This link joins a robot's shoulder to its elbow, 1,095 mm above; 1,000 a year. Datum: shoulder axis and the shoulder reducer's output face.

That output is 220 mm across, with sixteen M16 taps on a 184 mm circle. The elbow reducer's faces the same way, 78 mm further outboard: 150 mm across, twelve M10 on 120 mm. Each has an 8 mm pin on its screw circle.

The shoulder holds 3,300 N m steadily and drives with 9,000 at peak. Rubber buffers, 46 x 60 x 58 mm, are screwed down 45 mm either side of the centreline, 214 mm up, and reach from 35 to 81 mm out; each may take 15.4 kN sideways. Smaller ones sit 77 mm either side, 124 mm below the elbow.

Four cables and hoses, 4 to 14 mm thick, climb the outboard side, clamped at heights of 270 and 935 mm and sheltered between. An earth lead ends at an M6 screw on that side, 228 mm up, and a rubber pad, 42 x 48 mm, is screwed to the front edge 400 mm up. Both joints are set to zero with 4 mm gauge pins. The user's own equipment is held by four M8 screws on the outboard side, 57 mm either side of the centreline at heights of 520 and 826 mm. Stay within 175 mm outboard. The arm is hosed down. Deflection matters more than strength.

Stiffness under bending and twist calls for a closed box, and the metal for ductile iron, about 2.4 times as stiff as aluminium. At mid-height the box is 222 by 118 mm with 8 mm walls. Its modulus, with the corners bevelled, is about 230,000 mm³, so even the 9,000 N m peak gives only 39 MPa.

It is sand-cast flat round one core, which four windows hold. They lie in the middle of the broad walls, where lifting loads stress the metal least. The two outboard ones then let the lines into the hollow.

Both reducer seats are milled from the same side, with pilots 4 mm deep. The shoulder web is 25 mm thick under its sixteen M16 screws; their friction holds about 22 kN m. A reamed hole at each seat takes the pin.

The large buffers stand in pockets that back them over their full height, beside a buttress, so their screws take none of the blow. Two 8 mm holes drain the hollow's lowest corners.

The part in CadQuery (millimetres):

```python
"""Lower arm. x runs forward and z up from the shoulder axis; outboard is -Y, and the shoulder reducer's output face lies at y = -76."""

import math
import cadquery as cq

ACROSS = {"X": ((0, 1, 0), (0, 0, 1), (1, 0, 0)), "Y": ((1, 0, 0), (0, 0, 1), (0, 1, 0)), "Z": ((1, 0, 0), (0, 1, 0), (0, 0, 1))}


def place(way, level, at=(0, 0)):
    """A place whose z points that way, and whose x is the first axis across."""
    u, v, w = (cq.Vector(*d) for d in ACROSS[way[1]])
    return cq.Location(cq.Plane(u * at[0] + v * at[1] + w * level, u, w if way[0] == "+" else w * -1))


def polar(radius, angle, centre=(0, 0)):
    return centre[0] + radius * math.cos(math.radians(angle)), centre[1] + radius * math.sin(math.radians(angle))


def ring(d, count, start=0, centre=(0, 0)):
    return tuple(polar(d / 2, start + 360 * k / count, centre) for k in range(count))


def grid(us, vs):
    return tuple((u, v) for u in us for v in vs)


def oblong(u0, u1, v0, v1, r=0):
    return [(u0, v0, r), (u1, v0, r), (u1, v1, r), (u0, v1, r)]


def centred(width, height, r=0, at=(0, 0)):
    return oblong(at[0] - width / 2, at[0] + width / 2, at[1] - height / 2, at[1] + height / 2, r)


def shifted(points, centre):
    return tuple((centre[0] + u, centre[1] + v) for u, v in points)


class Holes:
    """Like holes from one face. kind: drill, ream, tap, flat (a counterbore) or seat (a bored fit with a lead-in)."""

    def __init__(self, way, level, at, d, depth, kind="drill"):
        self.way, self.level, self.at = way, level, at
        self.d, self.depth, self.kind = d, depth, kind

    def places(self):
        return [place(self.way, self.level, p) for p in self.at]


class Reducer:
    def __init__(self, carrier, carrier_holes, carrier_screw, dowel):
        self.carrier, self.carrier_holes = carrier, carrier_holes
        self.carrier_screw, self.dowel = carrier_screw, dowel


LOWER_ARM = 1095
CENTRE = ((0, 0),)
ELBOW = (0, LOWER_ARM)
STOCK = 3  # on the machined faces of castings
DRAFT = 1.5
LEAD = 0.5  # lead-in chamfer
PITCH = {3: 0.5, 4: 0.7, 5: 0.8, 6: 1, 8: 1.25, 10: 1.5, 12: 1.75, 16: 2}
CLEAR = {3: 3.4, 4: 4.5, 5: 5.5, 6: 6.6, 8: 9, 10: 11, 12: 13.5, 16: 18.5}
REDUCER_2 = Reducer(220, ring(184, 16, 11.25), 16, ring(184, 1))  # its screws hold 22 kNm by friction
REDUCER_3 = Reducer(150, ring(120, 12, 15), 10, ring(120, 1))
DOWEL_SLIP = 8.03
DOWEL_DEPTH = 10
MARK = (4, 5, "ream")
ARM_MARKS = [Holes("+X", 160.5, ((-80, 0),), *MARK), Holes("-X", -108, ((-165, LOWER_ARM),), *MARK)]
CLAMP_SPAN = 74
LINER_LENGTH = 24
ARM_PARTING, ARM_WALL, ARM_INNER, ARM_OUTER, ARM_STEP = -158, 8, -92, -210, -153
ARM_ROWS = [(0, 154, -80, -174), (110, 141, -82, -186), (220, 128, -86, -200), (320, 120, ARM_INNER, ARM_OUTER), (560, 111, ARM_INNER, ARM_OUTER),
            (880, 104, ARM_INNER, ARM_OUTER), (LOWER_ARM, 102, ARM_INNER, -202)]
HUB_2_FACE, HUB_3_FACE = -72, -150
HUB_2 = [(0, HUB_2_FACE + STOCK), (160, HUB_2_FACE + STOCK), (162, ARM_PARTING), (161.5, -168, 5), (150, -178, 5), (0, -178)]
HUB_3 = [(0, HUB_3_FACE + STOCK), (87, HUB_3_FACE + STOCK), (88, ARM_STEP), (107.8, ARM_STEP), (108, ARM_PARTING), (107, -194, 5), (98, -206, 5), (0, -206)]
WINDOW, WINDOWS, CABLE_WINDOWS = (66, 96, 26), (465, 725), (385, 815)
BUFFER_AT = (45, 214)
BUFFER_FLOOR = -104
BUFFER_TOP = -46
BUFFER_BACK = BUFFER_AT[0] - 10
BUFFER_POCKET = [(BUFFER_BACK + 1, 178, 8), (170, 98), (170, 250), (BUFFER_BACK + 1, 245, 8)]
DAMPER_2_HOLES = Holes("+Y", BUFFER_FLOOR, grid([-BUFFER_AT[0], BUFFER_AT[0]], BUFFER_AT[1:]), 6, 14, "tap")
DAMPER_3_HOLES = Holes("+Y", -136, grid([-77, 77], [LOWER_ARM - 124]), 6, 14, "tap")
PAD_HOLE = Holes("+X", 119, ((ARM_PARTING, 400),), 6, 14, "tap")
CLAMPS = (270, 935)
CLAMP_HOLES = Holes("-Y", ARM_OUTER - 10, grid([-CLAMP_SPAN / 2, CLAMP_SPAN / 2], CLAMPS), 6, 12, "tap")
CARRIER_2_HOLES = Holes("-Y", -101, REDUCER_2.carrier_holes, CLEAR[REDUCER_2.carrier_screw], 34)
CARRIER_3_HOLES = Holes("-Y", -174, shifted(REDUCER_3.carrier_holes, ELBOW), CLEAR[REDUCER_3.carrier_screw], 29)
ARM_CUTS = [Holes("+Y", HUB_2_FACE, CENTRE, REDUCER_2.carrier, 4, "seat"), Holes("+Y", HUB_3_FACE, (ELBOW,), REDUCER_3.carrier, 4, "seat"),
            Holes("-Y", -103, CARRIER_2_HOLES.at, 28, 2, "flat"), Holes("-Y", -176, CARRIER_3_HOLES.at, 20, 2, "flat")]
ARM_DOWELS = [Holes("+Y", pilot.level - pilot.depth, shifted(unit.dowel, pilot.at[0]), DOWEL_SLIP, DOWEL_DEPTH + 2, "ream")
              for pilot, unit in zip(ARM_CUTS, (REDUCER_2, REDUCER_3))]
ARM_EARTH = Holes("-Y", -214, ((36, 228),), 6, 11, "tap")
ARM_SUNK = Holes("+Y", HUB_3_FACE + STOCK, CARRIER_3_HOLES.at[::4], 18, 14)  # for the heads of the screws that hold it while both seats are milled
ARM_DRAINS = Holes("-Y", -177, grid([-118, 118], [ARM_ROWS[1][0] + 3]), 8, 19)  # from the two lowest corners of the hollow
DRAIN_SPOTS = Holes("-Y", ARM_DRAINS.level - 9, ARM_DRAINS.at, 12, 9, "flat")  # give their drill a square start
ARM_TAPS = Holes("-Y", CLAMP_HOLES.level, grid([-57, 57], [520, 826]), 8, 8, "tap")  # for the user's equipment
ARM_DRILLED = [CARRIER_2_HOLES, CARRIER_3_HOLES, DAMPER_2_HOLES, DAMPER_3_HOLES, PAD_HOLE, CLAMP_HOLES, ARM_EARTH, ARM_DRAINS, ARM_TAPS, *ARM_DOWELS, *ARM_MARKS]


def outline(workplane, points):
    """A closed wire through these corners, each rounded by its third number."""
    corners, ends = [cq.Vector(p[0], p[1], 0) for p in points], []
    for k, (p, corner) in enumerate(zip(points, corners)):
        if len(p) < 3 or not p[2]:
            ends.append([corner])
            continue
        a, b = (corners[k - 1] - corner).normalized(), (corners[(k + 1) % len(corners)] - corner).normalized()
        half = a.getAngle(b) / 2
        reach = p[2] / math.tan(half)
        ends.append([corner + a * reach, corner + (a + b).normalized() * (p[2] / math.sin(half) - p[2]), corner + b * reach])
    last = ends[0][0]
    path = workplane.moveTo(last.x, last.y)
    for end in ends:
        if (end[0] - last).Length > 1e-6:
            path = path.lineTo(end[0].x, end[0].y)
        if len(end) == 3:
            path = path.threePointArc((end[1].x, end[1].y), (end[2].x, end[2].y))
        last = end[-1]
    return path.close()


def inset(points, by):
    """The corners of the outline that lies so far inside this one."""
    corners, out = [cq.Vector(p[0], p[1], 0) for p in points], []
    up = cq.Vector(0, 0, math.copysign(1, sum(corners[k - 1].cross(c).z for k, c in enumerate(corners))))
    for k, (p, corner) in enumerate(zip(points, corners)):
        a, b = up.cross((corner - corners[k - 1]).normalized()), up.cross((corners[(k + 1) % len(corners)] - corner).normalized())
        moved = corner + (a + b) * (by / (1 + a.dot(b)))
        out.append((moved.x, moved.y, max(p[2] - by * math.copysign(1, a.cross(b).dot(up)), 2) if len(p) > 2 and p[2] else 0))
    return out


def sketch(points, axis, level):
    plane = {"X": "YZ", "Y": "XZ", "Z": "XY"}[axis]
    return outline(cq.Workplane(plane, origin=tuple(level * c for c in ACROSS[axis][2])), points)


def prism(points, start, end):
    """A prism along y."""
    return sketch(points, "Y", start).extrude(start - end)


def lofted(axis, sections):
    return cq.Workplane(obj=cq.Solid.makeLoft([sketch(points, axis, level).val() for level, points in sections], True))


def drafted(points, parting, *ends, draft=DRAFT):
    """A prism along y that narrows from the parting toward each end."""
    slope = math.tan(math.radians(draft))
    return lofted("Y", [(level, inset(points, abs(level - parting) * slope)) for level in sorted((parting, *ends))])


def turned(profile, axis="Y", at=(0, 0)):
    u, v, w = (cq.Vector(*d) for d in ACROSS[axis])
    a, b = polar(1, 200)
    radial = u * a + v * b
    plane = cq.Plane(u * at[0] + v * at[1], radial, radial.cross(w))
    return outline(cq.Workplane(plane), profile).revolve(360, (0, 0), (0, 1))


def pin(d, start, end, lead=0):
    """The profile of a pin."""
    r = d / 2
    return [(0, start), (r - lead, start), (r, start + lead), (r, end - lead), (r - lead, end), (0, end)]


def tap_drill(holes):
    """Diameter and depth of the drill that goes before a tap or a reamer."""
    if holes.kind == "ream":
        return round(holes.d) - (0.1 if holes.d < 5 else 0.2 if holes.d < 13 else 0.5), holes.depth + 1
    pitch = PITCH[holes.d]
    return round(holes.d - pitch + 0.01, 1), holes.depth + 3 * pitch


def bore(body, *patterns):
    tools = []
    for holes in patterns:
        r, depth = holes.d / 2, holes.depth
        side = [(r + LEAD, 0), (r, -LEAD), (r, -depth)] if holes.kind == "seat" else [(r, 0), (r, -depth)]
        if holes.kind in ("tap", "ream"):
            d, depth = tap_drill(holes)
            side += [(d / 2, -holes.depth), (d / 2, -depth)]
        point = 0 if holes.kind in ("flat", "seat") else 0.6 * side[-1][0]
        tool = turned([(0, 0), *side, (0, -depth - point)], "Z").val()
        tools += [tool.moved(at) for at in holes.places()]
    return cq.Workplane(obj=body.val().cut(*tools).clean())


def arm_section(half, inner, outer):
    side = [(half - 40, inner, 16), (half - 1.2, inner - 24, 16), (half, ARM_PARTING), (half - 0.8, (outer + ARM_PARTING) / 2, 10), (half - 36, outer, 16)]
    return side + [(-p[0], *p[1:]) for p in reversed(side)]


def lower_arm_room():
    room = (
        lofted("Z", [(z, inset(arm_section(*row), ARM_WALL)) for z, *row in ARM_ROWS[1:]])
        .cut(turned(pin(312, -250, -50)))
        .cut(turned([(0, -50), (200, -50), (200, ARM_STEP - 10), (102, ARM_STEP - 10), (102, -250), (0, -250)], at=ELBOW))
        .cut(prism(oblong(-160, 160, 100, BUFFER_POCKET[2][1] + ARM_WALL), BUFFER_FLOOR - ARM_WALL - 2, -50))  # floor of the dampers' pockets
    )
    for at in DAMPER_2_HOLES.at:
        room = room.cut(turned(pin(22, BUFFER_FLOOR - 24, BUFFER_FLOOR, 3), at=at))
    for z in WINDOWS:
        room = room.union(prism(centred(*WINDOW, (0, z)), ARM_PARTING, ARM_INNER + 1))
    for z in CABLE_WINDOWS:
        room = room.union(prism(centred(*WINDOW, (0, z)), ARM_OUTER - 1, ARM_PARTING))
    return cq.Workplane(obj=max(room.solids().vals(), key=lambda solid: solid.Volume()))


def lower_arm_skin():
    buttress = drafted(
        [(-44, 183, 4), (44, 183, 4), (86, 240, 4), (66, 325), (-66, 325), (-86, 240, 4)], BUFFER_FLOOR, BUFFER_TOP + 1, draft=2
    ).intersect(sketch([(-110, 170), (BUFFER_TOP, 170), (BUFFER_TOP, 250, 20), (-96, 322), (-110, 322)], "X", -100).extrude(200))
    arm = (
        lofted("Z", [(z, arm_section(*row)) for z, *row in ARM_ROWS])
        .cut(turned([(0, -80), (192, -80), (188, ARM_STEP, 6), (0, ARM_STEP)], at=ELBOW))
        .union(turned(HUB_2))
        .union(turned(HUB_3, at=ELBOW))
        .union(buttress)
    )
    for side in (1, -1):
        arm = arm.cut(drafted([(side * x, *rest) for x, *rest in BUFFER_POCKET], BUFFER_FLOOR, BUFFER_TOP + 2, draft=-1.2))
    for at in DAMPER_3_HOLES.at:
        arm = arm.union(drafted(centred(48, 46, 5, at), -156, DAMPER_3_HOLES.level))
    arm = (
        arm.union(drafted(oblong(-55, 55, LOWER_ARM - 146, LOWER_ARM - 118, 5), -156, -106, draft=1.2))  # backs the upper dampers
        .union(drafted(oblong(105, PAD_HOLE.level, 372, 428, 2), ARM_PARTING, ARM_PARTING - 25, ARM_PARTING + 25, draft=1.2))  # seat of the pad
        .cut(drafted(oblong(128, 140, 192, 206, 2), -140, -100, draft=-2))  # step in the front edge
    )
    for at in ARM_TAPS.at:
        arm = arm.union(turned([(0, ARM_OUTER + 4), (11, ARM_OUTER + 4), (9, ARM_TAPS.level, 1), (0, ARM_TAPS.level)], at=at))
    for z in CLAMPS:
        arm = arm.union(drafted(centred(CLAMP_SPAN + 26, LINER_LENGTH + 6, 6, (0, z)), -200, CLAMP_HOLES.level, draft=5))
    return (
        arm.union(turned([(0, -196), (12, -196), (10, ARM_EARTH.level), (0, ARM_EARTH.level)], at=ARM_EARTH.at[0]))
        .cut(turned([(0, -220), (146, -220), (142, -103, 10), (68, -103), (66, -86), (68, -60), (0, -60)]))
        .cut(turned([(0, -220), (90, -220), (88, -176, 8), (42, -176), (40, -166), (0, -166)], at=ELBOW))
    )


arm = (
    lower_arm_skin()
    .cut(lower_arm_room())
    .cut(turned(pin(330, HUB_2_FACE, HUB_2_FACE + STOCK)))
    .cut(turned(pin(190, HUB_3_FACE, HUB_3_FACE + STOCK), at=ELBOW))
)

result = bore(arm, *ARM_CUTS, DRAIN_SPOTS, *ARM_DRILLED, ARM_SUNK)
```
